Six cable plugs hang under the base of a driverless carrier and must neither rattle nor drop to the floor. Design one holder for all of them, 200 a year.

Datum: the base's underside, on the robot's centreline, at the middle of the plugs' length. All plugs lie along the robot with their axes 19.5 mm below the base. There are two barrels of 20 mm, 26 mm left and right of the centreline, and four of 12 mm, at 46 and 62 mm on each side. They are 70 and 60 mm long, and weigh 45 and 20 g without their cables. Each has a coupling nut 2 mm larger than its barrel, from 8 to 18 mm behind the middle.

The base has four M4 threads, 20 mm to each side and 13 mm ahead and behind. Moving suspension arms pass 78 mm from the centreline, and nothing may hang lower than 40 mm. A fitter lying beside the jacked robot has to free any plug by hand, without tools. Expect dust, splashes from mopping, and light shaking.

Releasing plugs by hand suggests spring clips, and six of them on one plate make a shape that suits printing. At 200 a year a mould isn't worth its cost, so I have it sintered in PA12, which is tough enough to flex.

Each clip is a ring 12 mm long, open at the bottom. For the 20 mm plugs the bore is 19.5 mm, the wall 1.75 mm and the mouth 17.5 mm; for the 12 mm ones they are 11.5, 1.5 and 11 mm. A plug is pushed up until it snaps in, and pulled down to free it. On each side, neighbouring rings stay at least 1.25 mm apart, so each can spread: as a 20 mm plug snaps in, the flank of its ring moves out by some 0.7 mm, and a plug in the next ring takes up 0.25 mm. With a 1.75 mm wall on the small rings too, only 1 mm would be left, too little with the spread of sintering.

The bores are 0.5 mm narrower than the barrels because sintering varies by about 0.3 mm: in a bore equal to its barrel, a plug can sit loose and rattle. The 20 mm plugs also need their narrow mouth and thicker wall. With a 19 mm mouth and a 1.5 mm wall, each side of the ring yields 1 mm to about 4.4 N, so with 0.5 mm to spread, the plug slips out at some 2 N, friction included. It weighs 0.44 N, and shaking and the pull of its cables come on top, so it could drop. With the sizes chosen, these plugs hold with about 6 N. The 12 mm plugs, in smaller and so stiffer rings, hold with some 11 N, which a hand still pulls easily. No ring stretches by more than some 1.5% as it snaps.

Stems 6 mm wide hang the rings from a plate of 140 x 38 x 3 mm. The plate ends 70 mm from the centreline, 8 mm short of the arms. The lowest lips are 27 mm below the base. Four 4.5 mm holes match the base's threads. The short clips leave the screw heads free ahead and behind, and the screws go in before the plugs.

The model, in CadQuery:

```python
"""Plug holder. Hangs under the base, and clips the plugs of both motors, encoders and brakes."""

import cadquery as cq

plate = 3
base_z = 102
sides = (1, -1)
clear = {3: 3.4, 4: 4.5, 5: 5.5, 6: 6.6}
motor_plug = (20, 70)
signal_plug = (12, 60)
plug_xs = {"motor": 26, "encoder": 46, "brake": 62}
plug_screws = [(s * 20, e * 13) for s in sides for e in sides]
wheel_d = 165
axle_z = wheel_d / 2

# The bores are narrower than the barrels by the squeeze, so that sintering's spread can't leave a plug loose
drop, squeeze = axle_z - base_z, 0.5
# Bore, wall and mouth. The heavier motor plugs need the stiffer wall and the deeper barbs
motor_clip, signal_clip = [(plug[0] - squeeze, wall, plug[0] - 2 * barb) for plug, wall, barb in ((motor_plug, 1.75, 1.25), (signal_plug, 1.5, 0.5))]
clips = [(s * x, *(motor_clip if name == "motor" else signal_clip)) for name, x in plug_xs.items() for s in sides]

holder = (
    cq.Workplane("XY")
    .rect(2 * (plug_xs["brake"] + 8), 38)
    .extrude(-plate)
    .edges("|Z")
    .fillet(4)
    .faces(">Z")
    .workplane(origin=(0, 0, 0))
    .pushPoints(plug_screws)
    .hole(clear[4])
)
for x, bore, wall, mouth in clips:
    clip = (
        cq.Workplane("XZ")
        .moveTo(x, drop / 2)
        .rect(6, abs(drop))
        .extrude(6, both=True)
        .moveTo(x, drop)
        .circle(bore / 2 + wall)
        .extrude(6, both=True)
        .moveTo(x, drop)
        .circle(bore / 2)
        .extrude(6, both=True, combine="cut")
        .moveTo(x, drop - bore / 2)
        .rect(mouth, bore)
        .extrude(6, both=True, combine="cut")
    )
    holder = holder.union(clip)

result = holder
```
